A short upright on each side joins a motorcycle's box rack to its foot plate. Please design it; 4,000 a year are needed.

Take the foot plate's top edge as height zero. The plate is 4 mm thick, stands upright and reaches 65 mm down at this point; the post goes against its outer face. The rack's side tube, 16 mm in diameter, passes over the post with its axis 109 mm up and 8 mm outside the plate's face. It rises 4 degrees to the rear. A 12 mm brace meets the post from behind, 36 mm up.

In a pothole the post may take half the box's weight, 470 N straight down. The brace may add 23 N·m. The joints are permanent, and rain must not stand inside.

Straight tube, 16 x 2 mm in S235, does it. With a radius of 8 mm it touches the plate while its axis stays under the side tube, so the post needs no bend or packing.

The straight load is small: 470 N on 88 mm² is about 5 MPa. The brace matters more, since 23 N·m on 275 mm³ gives 84 MPa, still far below yield.

The foot runs 33 mm down the plate, for a weld along both sides, and is cut square so that a standard plug closes it. The top is notched to the side tube's 16 mm and its 4 degree slope. The post's ears stop 4 mm short of the tube's axis, because thin pointed ears would burn away in welding. Sawing and notching are the only cuts. Powder coat goes on after welding.

The model, in OpenSCAD:

```openscad
// Rack post. Heights are from the road, with the foot plate's top edge at z = 668.5; x runs forward.

$fn = 96;

NOTCH_BACK = 4;
RACK_Z = 776;
RACK_ANGLE = -4;
RACK_D = 16;
RACK_WALL = 2;
RACK_AHEAD = [cos(RACK_ANGLE), 0, sin(RACK_ANGLE)];
POST_TOP = [0, 0, RACK_Z] - RACK_AHEAD * 24;
POST_X = POST_TOP[0];
POST_Z = 635;
eps = 0.01;

// A notched end stops short of the other tube's axis, so that its ears are blunt.
module post() {
    height = POST_TOP[2] - NOTCH_BACK - POST_Z;
    translate([POST_X, 0, POST_Z])
        difference() {
            cylinder(h = height, d = RACK_D);
            translate([0, 0, -eps])
                cylinder(h = height + 2 * eps, r = RACK_D / 2 - RACK_WALL);
        }
}

module notch() {
    translate(POST_TOP)
        rotate([0, 90 - RACK_ANGLE, 0])
            cylinder(h = 100, d = RACK_D, center = true);
}

difference() {
    post();
    notch();
}
```
